This part carries a robot's drive wheel, so that the gearbox shaft only has to turn it. Datum is the outer face of the steel motor bracket, on the axle's line, with z toward the wheel.

- The bracket's 22 mm reamed bore also centres the gearbox, which leaves 2 mm of its depth free. M4 screws can come from the motor's side on a 46 mm circle.
- Four M3 cap heads, 5.5 mm across and 3 mm high, stand on the face on a 28 mm circle.
- The axle arrives with two 15 x 28 x 7 bearings pressed on, 4 mm apart. The first starts at z = 10.5. Its 18 mm collar has a set screw at z = 6.5, to be tightened after assembly.
- The wheel hub's flange, 34 mm across, turns from z = 32.5 on.
- A wall with a 62 mm slot must pass over it.

The wheel bears up to 150 N at z = 43, with knocks. 100 a year.

Bearing seat and centring must share one axis, so the housing is turned from 6061 bar. A spigot of 21.98 mm, 1.8 mm long, enters what the gearbox leaves of the bracket's bore, and thus lines the axle up with the shaft.

The bearings are already tight on the axle, so they slide into a 28.01 mm seat. A shoulder at 10.5 mm and a circlip behind the second bearing hold them. With the wheel at 43 mm, 150 N becomes about 400 N on the outer bearing. A 38 mm body leaves 5 mm of wall round it, and ends at 32 mm, just short of the hub.

The flange is 56 mm across, for the slot, and 11 mm thick. A ring groove 3.3 mm deep clears the M3 heads, and four M4 threads take the screws. A radial 4.5 mm hole at z = 6.5 lets a key reach the set screw.

The model, in OpenSCAD:

```openscad
// Bearing housing. The axle with its bearings slides into one bore, between a shoulder and a circlip; the spigot enters the bracket.

$fn = 192;
eps = 0.01;

CLEAR_M4 = 4.5;

// 36 mm planetary gearbox face; one H7 bore of the bracket centres it and the housing
MOTOR_PILOT_D = 22;
MOTOR_PCD = 28;
SPIGOT_D = MOTOR_PILOT_D - 0.02;
SPIGOT_L = 1.8;
HOUSING_FLANGE_D = 56;
HOUSING_FLANGE_L = 11;
HOUSING_D = 38;
HOUSING_L = 32;
HOUSING_PCD = 46;
HOUSING_BORE = 19;
SHOULDER_D = 25;
SHOULDER_RELIEF = 1;

// for the motor's screws
RING_GROOVE_R = MOTOR_PCD / 2 + 0.15;
RING_GROOVE_W = 6;
RING_GROOVE_DEPTH = 3.3;

BEARING_D = 28;
BEARING_W = 7;
SEAT_D = BEARING_D + 0.01;
SHOULDER_L = 10.5;
SPACER_L = 4;
CIRCLIP_GROOVE_D = 29.4;
CIRCLIP_GROOVE_W = 1.3;
BEARING_STACK = 2 * BEARING_W + SPACER_L;
AXLE_GAP = 1;
SET_SCREW_AT = 5.5;
EDGE = 0.5;  // lead-in chamfers

GROOVE_AT = SHOULDER_L + BEARING_STACK;
relief = SHOULDER_L - SHOULDER_RELIEF;

// The section of a round piece from [diameter, z] points, to revolve about z.
module half_section(points) {
    polygon([for (p = points) [p[0] / 2, p[1]]]);
}

module ring_groove() {
    translate([0, 0, -eps])
        linear_extrude(RING_GROOVE_DEPTH + eps)
            difference() {
                circle(RING_GROOVE_R + RING_GROOVE_W / 2);
                circle(RING_GROOVE_R - RING_GROOVE_W / 2);
            }
}

module housing() {
    difference() {
        rotate_extrude()
            half_section([
                [HOUSING_BORE, -SPIGOT_L],
                [SPIGOT_D - 2 * EDGE, -SPIGOT_L],
                [SPIGOT_D, EDGE - SPIGOT_L],
                [SPIGOT_D, 0],
                [HOUSING_FLANGE_D, 0],
                [HOUSING_FLANGE_D, HOUSING_FLANGE_L],
                [HOUSING_D, HOUSING_FLANGE_L],
                [HOUSING_D, HOUSING_L - EDGE],
                [HOUSING_D - 2 * EDGE, HOUSING_L],
                [SEAT_D + 2 * EDGE, HOUSING_L],
                [SEAT_D, HOUSING_L - EDGE],
                [SEAT_D, GROOVE_AT + CIRCLIP_GROOVE_W],
                [CIRCLIP_GROOVE_D, GROOVE_AT + CIRCLIP_GROOVE_W],
                [CIRCLIP_GROOVE_D, GROOVE_AT],
                [SEAT_D, GROOVE_AT],
                [SEAT_D, SHOULDER_L],
                [SHOULDER_D, SHOULDER_L],
                [SHOULDER_D, relief],
                [HOUSING_BORE, relief]
            ]);

        ring_groove();

        // M4
        for (k = [0:3])
            rotate([0, 0, 45 + 90 * k])
                translate([HOUSING_PCD / 2, 0, -eps])
                    cylinder(d = 4, h = HOUSING_FLANGE_L + 2 * eps);

        // way to the set screw
        translate([0, 0, AXLE_GAP + SET_SCREW_AT])
            rotate([-90, 0, 0])
                cylinder(d = CLEAR_M4, h = HOUSING_FLANGE_D / 2 + eps);
    }
}

housing();
```
